This link joins a robot's shoulder to its elbow, 1,000 a year. We can't age-harden castings.

Datum: shoulder axis at x = z = 0, y to the left. The elbow axis is at z = 790; the load hangs in the plane y = 0.
- Shoulder reducer: 170 mm output, face at y = -125, with eighteen M10 threads: three groups of five on radius 66, three on radius 42. An 8 mm dowel at x = 0, z = 66 clocks it, and its grease goes in on the axis. Its fixed case ends at y = -96, but the heads of its sixteen M10 screws, on a 222 mm circle, stand out to y = -106. Peak 3,700 N m.
- Elbow reducer: 130 mm spigot, 52 long, its flange seated at y = -98, twelve M8 on a 147 circle. Peak 1,450 N m. Its old grease leaves through the arm, on the elbow axis and 38 mm above it.
- The elbow's stop, a 32 mm sleeve on radius 110, must land on the flanks.
- An M20 buffer stands on the inner face at x = -17, z = 205.
- Harness, at y = -217: M6 at x ±45, z 208 and 602; and at x -44, z 118, 150, 652 and 684. The arm's earth screw is an M6 at x 19, z 210.

Every kilogram costs the shoulder torque.

The load hangs well to one side, so the arm is twisted as well as bent. A closed box resists both for little weight: about 136 × 116 mm with 8 mm walls, in A356 aluminium. The full 3,700 N m on its 127 cm³ section modulus is about 29 MPa, low enough for the alloy as cast.

At 1,000 a year a cored sand casting suits the hollow shape. Three round holes in the inner face hold the long core and let the sand out.

The inner face is machined at y = -98, 2 mm clear of the fixed case. A 242 mm recess, 10 mm deep, clears the heads of the case's screws by 2 mm as well. The shoulder's output sinks into a 170 mm bore and meets a 25 mm web. A 164 mm recess outside takes the screws and a steel ring under their heads, as the soft alloy would crush.

The elbow's head is 168 mm across, so the stop's sleeve passes round it and lands on the flanks below. Pads outside carry the harness's threads at one level, and two M20 holes inside give the buffer a second place.

The model, in FreeCAD:

```python
"""Upper arm."""

import math

import FreeCAD as App
import Part
from FreeCAD import Vector

UPPER_ARM = 790
CENTRE = (0, 0)
J3_AXIS = (0, UPPER_ARM)
STOCK = 3  # on the machined faces of castings
LEAD_IN = 0.5
CORD = 2.5


def point(axis, level, spot=CENTRE):
    """The point at a level along an axis; spot holds its other two coordinates."""
    u, v = spot
    if axis == "X":
        return Vector(level, u, v)
    if axis == "Y":
        return Vector(u, level, v)
    return Vector(u, v, level)


def seat(side, level, spot=CENTRE):
    """A place on a face that looks toward side (+Y or -Y), with its Z pointing out of that face."""
    return App.Placement(point("Y", level, spot), App.Rotation(Vector(1, 0, 0), -90 if side == "+Y" else 90))


def seats(side, level, spots):
    return [seat(side, level, spot) for spot in spots]


def polar(radius, angle, about=CENTRE):
    return about[0] + radius * math.cos(math.radians(angle)), about[1] + radius * math.sin(math.radians(angle))


def bolt_circle(d, count, start=0.0, about=CENTRE):
    return [polar(d / 2, start + 360 * k / count, about) for k in range(count)]


def oblong(u0, u1, v0, v1, r=0):
    return [(u0, v0, r), (u1, v0, r), (u1, v1, r), (u0, v1, r)]


def corner_ways(corners):
    """Each corner (u, v, radius) with the directions to the one before and the one after."""
    spots = [Vector(c[0], c[1], 0) for c in corners]
    for k, at in enumerate(spots):
        yield at, corners[k][2], (spots[k - 1] - at).normalize(), (spots[(k + 1) % len(spots)] - at).normalize()


def inset(corners, by):
    """A counter-clockwise outline moved inward."""
    moved = []
    for at, r, back, on in corner_ways(corners):
        a, b = Vector(back.y, -back.x, 0), Vector(-on.y, on.x, 0)
        to = at + (a + b) * (by / (1 + a.dot(b)))
        moved.append((to.x, to.y, r and max(r - by * math.copysign(1, on.cross(back).z), 1)))
    return moved


def outline(axis, level, corners):
    """A wire across an axis: a polygon of (u, v, radius) corners."""
    arcs = []
    for at, r, back, on in corner_ways(corners):
        arc = [at]
        if r:
            half = math.acos(max(back.dot(on), -1)) / 2
            arc = [at + back * (r / math.tan(half)),
                   at + (back + on).normalize() * (r / math.sin(half) - r),
                   at + on * (r / math.tan(half))]
        arcs.append([point(axis, level, (p.x, p.y)) for p in arc])
    edges = []
    for arc, following in zip(arcs, arcs[1:] + arcs[:1]):
        if len(arc) == 3:
            edges.append(Part.Arc(*arc).toShape())
        edges.append(Part.LineSegment(arc[-1], following[0]).toShape())
    return Part.Wire(edges)


def outward(solid):
    """The solid with its faces looking outward."""
    if solid.Volume < 0:
        solid.reverse()
    return solid


def lofted(*sections):
    """A ruled loft along Y through (level, corners) sections."""
    return Part.makeLoft([outline("Y", level, corners) for level, corners in sections], True, True)


def flowing(axis, rows, section, count):
    """A smooth loft through even sections, on curves that pass through the rows and never overshoot them."""
    rates = [[(v - u) / (b[0] - a[0]) for u, v in zip(a, b)] for a, b in zip(rows, rows[1:])]
    slopes = [rates[0], *([2 * p * q / (p + q) if p * q > 0 else 0 for p, q in zip(a, b)] for a, b in zip(rates, rates[1:])), rates[-1]]
    wires = []
    for step in range(count + 1):
        level = rows[0][0] + (rows[-1][0] - rows[0][0]) * step / count
        k = max(i for i in range(len(rows) - 1) if rows[i][0] <= level)
        span = rows[k + 1][0] - rows[k][0]
        t = (level - rows[k][0]) / span
        sizes = [(1 - t) ** 2 * ((1 + 2 * t) * a + t * span * p) + t * t * ((3 - 2 * t) * b + (t - 1) * span * q)
                 for a, b, p, q in zip(rows[k], rows[k + 1], slopes[k], slopes[k + 1])]
        wires.append(outline(axis, level, section(*sizes[1:])))
    return Part.makeLoft(wires, True, False, False, 8)


def revolved(profile):
    """A round piece about Z, from (diameter, z) or (diameter, z, radius) corners."""
    half_section = outline("Y", 0, [(p[0] / 2, p[1], p[2] if len(p) == 3 else 0) for p in profile])
    return outward(Part.Face(half_section).revolve(Vector(0, 0, 0), Vector(0, 0, 1), 360))


def drum(spot, *profile):
    """A solid of revolution about the Y direction through spot, from (diameter, level[, radius]) corners."""
    solid = revolved([(0, profile[0][1]), *profile, (0, profile[-1][1])])
    return solid.transformed(seat("+Y", 0, spot).toMatrix())


def prism(axis, start, end, corners):
    return outward(Part.Face(outline(axis, start, corners)).extrude(point(axis, end - start)))


PITCH = {6: 1, 8: 1.25, 20: 2.5}
CLEARANCE = {10: 11}
DRILL_POINT = 140
FIT = "H7"
MARK_DEEP = 0.8


def holes(places, steps, pointed=True):
    """Like holes, one at each place. steps: (diameter, depth[, FIT]) from the mouth inward."""
    profile, top = [(0, 0)], 0
    for d, depth, *fit in steps:
        if fit:
            profile += [(d + 2 * LEAD_IN, -top), (d, -top - LEAD_IN)]
        else:
            profile.append((d, -top))
        profile.append((d, -depth))
        top = depth
    tip = d / 2 / math.tan(math.radians(DRILL_POINT / 2)) if pointed else 0
    profile.append((0, -top - tip))
    tool = revolved(profile)
    return [tool.transformed(place.toMatrix()) for place in places]


def milled(side, level, corners, height=3 * STOCK):
    """A face or a pocket's floor at a level, cleared to a height above it."""
    return [prism("Y", level, level + (height if side == "+Y" else -height), corners)]


def scribed(level, start, end):
    """A zero mark: a V groove along X on a face that looks toward +Y."""
    return [prism("X", start, end, [(level - MARK_DEEP, 0, 0), (level + 1, MARK_DEEP + 1, 0), (level + 1, -MARK_DEEP - 1, 0)])]


def drilled(places, *steps):
    return holes(places, steps)


def bored(places, *steps):
    return holes(places, steps, pointed=False)


def reamed(places, d, depth):
    return holes(places, [(d, depth)])


def tapped(places, *steps, pitch=0):
    d, depth = steps[-1]
    pitch = pitch or PITCH[d]
    tap_drill = round((d - pitch) * 20) / 20, depth + 3 * pitch
    return holes(places, [*steps, tap_drill])


def raised(places, by):
    return [p * App.Placement(Vector(0, 0, by), App.Rotation()) for p in places]


def screw_threads(size, length, places, grip, deeper=0):
    """Threads for screws whose heads bear at places and pass through grip before their thread bites."""
    return tapped(raised(places, 0.5 - grip), (size, 0.5 + length - grip + math.ceil(2 * PITCH[size]) + deeper))


def ports(places, above, depth, thread=10):
    """M10 x 1 lubricant ports to DIN 3852, spot-faced from above their seat, with the passage behind them."""
    return [tapped(raised(places, above), (16, above), (10, above + thread), pitch=1), drilled(places, (6, depth))]


J2_CARRIER_D = 170
ZERO_PAD = oblong(120, 135, -9, 9, 3)  # carries the zero mark, beside the shoulder reducer's case
ARM_IN, ARM_OUT, ARM_PADS, ARM_PARTING, ARM_WALL = -98, -215, -217, -111, 8
J2_FACE, J2_RECESS, J3_RECESS, J3_PILOT = -125, -150, -186, 130
ARM_ROWS = [(0, 122, -180, 30, 46), (90, 104, -212, 32, 48), (160, 83, ARM_OUT, 20, 30), (250, 70, ARM_OUT, 11, 18), (330, 68, ARM_OUT, 10, 16),
            (630, 68, ARM_OUT, 10, 16), (700, 71, -214, 14, 34), (UPPER_ARM, 81, -190, 20, 30)]
CORE_HOLES = [(0, 274 + 168 * k) for k in range(3)]
ARM_CLAMP_Z = (134, 668)
CLAMP_THICK = 3
J2_PORT_RING = 14  # bore of the O-ring round the grease way into the reducer
J2_OUTPUT_SPOTS = [polar(r, group + turn) for group in (-90, 30, 150) for r, turn in [(42, 0), *((66, 15 * k) for k in range(-2, 3))]]
J2_PRESSURE_RING = 5  # thick; it spreads 38 kN a screw (60 N m) over the casting, and the joint holds 6300 N m
J2_OUTPUT_SCREWS = seats("-Y", J2_RECESS - J2_PRESSURE_RING, J2_OUTPUT_SPOTS)
J2_DOWEL_AT = seat("+Y", J2_FACE, polar(66, 90))
J3_CASE_SCREWS = seats("+Y", ARM_IN + 14, bolt_circle(147, 12, 15, J3_AXIS))
ARM_COVER_SCREWS = seats("-Y", ARM_PADS - 2, [(x, z) for x in (-45, 45) for z in (208, 602)])
ARM_CLAMP_SCREWS = seats("-Y", ARM_PADS - CLAMP_THICK, [(-44, z + v) for z in ARM_CLAMP_Z for v in (-16, 16)])
ARM_EARTH_SCREW = seat("-Y", ARM_PADS, (19, 210))  # under the cable cover
J2_STOPS = seats("+Y", ARM_IN, [(-17, 205), (17, 205)])  # the buffer, and the spare hole that narrows the range
ARM_PLUGS = [seat("-Y", J2_RECESS), *seats("-Y", J3_RECESS, [J3_AXIS, (0, UPPER_ARM + 38)])]
ARM_CUTS = [
    milled("+Y", ARM_IN, oblong(-145, 145, -145, 145)),
    milled("+Y", ARM_IN, oblong(-100, 100, UPPER_ARM - 100, UPPER_ARM + 100)),
    milled("+Y", ARM_IN, oblong(-60, 60, 170, 315)),
    bored([seat("+Y", ARM_IN)], (242, 10), (J2_CARRIER_D, ARM_IN - J2_FACE, FIT), (J2_PORT_RING + 2 * CORD, ARM_IN - J2_FACE + 0.8 * CORD)),
    bored([seat("+Y", ARM_IN, J3_AXIS)], (J3_PILOT, 55, FIT)),
    screw_threads(8, 30, J3_CASE_SCREWS, 14),
    reamed([J2_DOWEL_AT], 8, 13),
    scribed(ARM_IN, 119, 138),
    milled("-Y", ARM_PADS, oblong(-70, 70, 85, 240)),
    milled("-Y", ARM_PADS, oblong(-70, 70, 570, 715)),
    bored([seat("-Y", ARM_PADS)], (164, J2_RECESS - ARM_PADS)),
    bored([seat("-Y", ARM_PADS, J3_AXIS)], (100, J3_RECESS - ARM_PADS)),
    drilled(J2_OUTPUT_SCREWS, (CLEARANCE[10], J2_FACE - J2_RECESS + J2_PRESSURE_RING + 1)),
    screw_threads(6, 12, ARM_COVER_SCREWS, 2, 3),
    screw_threads(6, 12, ARM_CLAMP_SCREWS, CLAMP_THICK, 8),
    screw_threads(6, 10, [ARM_EARTH_SCREW], 0),
    *ports(ARM_PLUGS, 1, 27),
    tapped(J2_STOPS, (20, 40)),
]


def arm_section(half, outer, bevel, depth):
    inner = ARM_IN - 1
    side = half - 0.03 * (inner - outer - depth)
    return [(-half, inner, 12), (-side, outer + depth, 14), (bevel - side, outer, 12), (side - bevel, outer, 12), (side, outer + depth, 14), (half, inner, 12)]


def upper_arm_form():
    stop_pad = oblong(-42, 38, 182, 228, 16)
    form = flowing("Z", ARM_ROWS, arm_section, 20)
    pieces = [
        drum(CENTRE, (150, -184), (196, -184, 8), (224, -146, 8), (255, -134, 8), (257, ARM_PARTING), (256, ARM_IN + STOCK)),
        drum(J3_AXIS, (90, -193), (126, -193, 10), (165, -160, 14), (168, ARM_PARTING), (167, ARM_IN + STOCK)),
        lofted((ARM_IN - 4, stop_pad), (ARM_IN + STOCK, inset(stop_pad, 1))),
        drum(CORE_HOLES[0], (59, ARM_IN - 4), (57, ARM_IN + STOCK)),
        lofted((ARM_PARTING, inset(ZERO_PAD, -0.5)), (ARM_IN + STOCK, ZERO_PAD)),
    ]
    for pad in (oblong(-54, 54, 104, 222, 8), oblong(-54, 54, 588, 696, 8)):
        pieces.append(lofted((ARM_OUT + 8, pad), (ARM_PADS - STOCK, inset(pad, 0.6))))
    for piece in pieces:
        form = form.fuse(piece)
    return form.removeSplitter()


def upper_arm_cores():
    rows = [(64, 108, -204, 32, 48), *ARM_ROWS[1:6], (706, 70, -210, 15, 34)]
    core = flowing("Z", rows, lambda *sizes: inset(arm_section(*sizes), ARM_WALL), 16)
    core = core.cut(drum(CENTRE, (184, -230), (184, ARM_IN - 22), (258, ARM_IN - 22), (258, ARM_IN)))
    core = core.cut(prism("Y", ARM_IN, ARM_IN - 34, oblong(-38, 38, 184, 226, 20)))
    core = core.fuse([drum(spot, (38, ARM_IN - 20), (35, ARM_IN + 40)) for spot in CORE_HOLES])
    return [core,
            drum(CENTRE, (160, J2_FACE + STOCK), (163, ARM_IN - 7), (235, ARM_IN - 7), (232, ARM_IN + 30)),
            drum(CENTRE, (152, -250), (157, J2_RECESS - STOCK)),
            drum(J3_AXIS, (90, -168), (108, -168, 6), (110, -150), (122, -150), (124, ARM_PARTING), (121, ARM_IN + 40))]


arm = upper_arm_form()
for core in upper_arm_cores():
    arm = arm.cut(core)
for cut in ARM_CUTS:
    arm = arm.cut(cut)

result = arm.removeSplitter()
Part.show(result)
```
